Two a year are needed of the part that joins both halves of a small humanoid's chest and passes the trunk's load into the twist joint below it, with up to 1.36 N·m of bowing and 0.73 N·m of twist. With the twist axis as datum (x left, y back), a 36 × 18 mm servo stands on top with its 16 mm horn pointing down and two M2 inserts at x ±6.5, y −24.5; a bearing ring with a 17.4 mm spigot and a 21 mm flange sits underneath on the same axis. Side ribs reach under it with holes at x ±12, y ±6.5, their bends starting at x ±16, and M2-threaded posts stand on top over the rear pair; front panels 1 mm thick pass down from x ±15 outward, with their rear faces at y −9.

Everything here bolts to one level, so a flat plate is enough: 1 mm 5052-H32, laser cut. Ribs, servo and posts stiffen it once they are screwed on.

A 17.5 mm hole lets the horn through and centres the ring's spigot with 0.1 mm of play. The plate is 32 mm wide, so it stops where the ribs' bends begin. A 19 mm wide tongue runs forward under the servo to its two inserts. Small steps in the front corners keep 0.4 to 0.5 mm clear of the panels.

The four rib points are treated in two ways. At the rear, plain 2.2 mm holes let a screw from below pull rib, floor and post together. At the front there is no post, so clinch nuts take the screws. All rib screws can then be driven from below.

CAD program (CadQuery, mm):

```python
"""Chest floor."""

import cadquery as cq

T = 1
BEND_R = 1  # one thickness
BO = T + BEND_R  # from a wall's outer face to the start of a bend
CLEAR = 2.2
CLINCH_D = 3.6


def grid(xs, ys):
    return [(x, y) for x in xs for y in ys]


def pair(half, middle=0):
    return (middle - half, middle + half)


class Servo:
    def __init__(self, length, width, height, nose):  # nose: output axis to the near end
        self.length = length
        self.width = width
        self.height = height
        self.nose = nose


LOW = Servo(36, 18, 26, 9)
POST_IN = 2.5
HORN_D = 16
HORN_WALL_GAP = 1.5
HORN_PASS = HORN_D + HORN_WALL_GAP
FLOOR_Z = LOW.nose - LOW.length
CHEST_X = 44
CHEST_IN = 15
FLOOR_BACK = 11
RIB_X = CHEST_X - LOW.height
RIB_SCREWS = grid(pair(12), pair(6.5))
NECK_POSTS = RIB_SCREWS[1::2]


def far_posts(servo):
    return grid(pair(servo.width / 2 - POST_IN), [servo.length - servo.nose - POST_IN])


def hanging(points):
    """These points of a case whose far end looks along the sketch's -v."""
    return [(aside, -ahead) for aside, ahead in points]


CHEST_WALL = -LOW.width / 2  # inner face of the chest's front wall

half, tongue = RIB_X - BO, LOW.width / 2 + 0.5
# a corner is (u, v) or (u, v, radius)
corners = [(tongue, LOW.nose - LOW.length - 0.5, 2), (tongue, CHEST_WALL - 1.5, 1), (CHEST_IN - 0.5, CHEST_WALL - 1.5, 0.5), (CHEST_IN - 0.5, CHEST_WALL + 0.4),
           (half, CHEST_WALL + 0.4, 0.5), (half, FLOOR_BACK, 2)]
corners += [(-c[0], *c[1:]) for c in reversed(corners)]

floor = (
    cq.Workplane("XY", origin=(0, 0, FLOOR_Z - T))
    .polyline([c[:2] for c in corners])
    .close()
    .extrude(T)
)
for x, y, *radius in corners:
    if radius:
        corner = cq.selectors.NearestToPointSelector((x, y, FLOOR_Z - T / 2))
        floor = floor.edges(corner).fillet(radius[0])

floor = (
    floor.faces(">Z")
    .workplane(origin=(0, 0, FLOOR_Z))
    .hole(HORN_PASS)
    .pushPoints(hanging(far_posts(LOW)) + NECK_POSTS)
    .hole(CLEAR)
    .pushPoints(RIB_SCREWS[::2])
    .hole(CLINCH_D)
)

result = floor
```
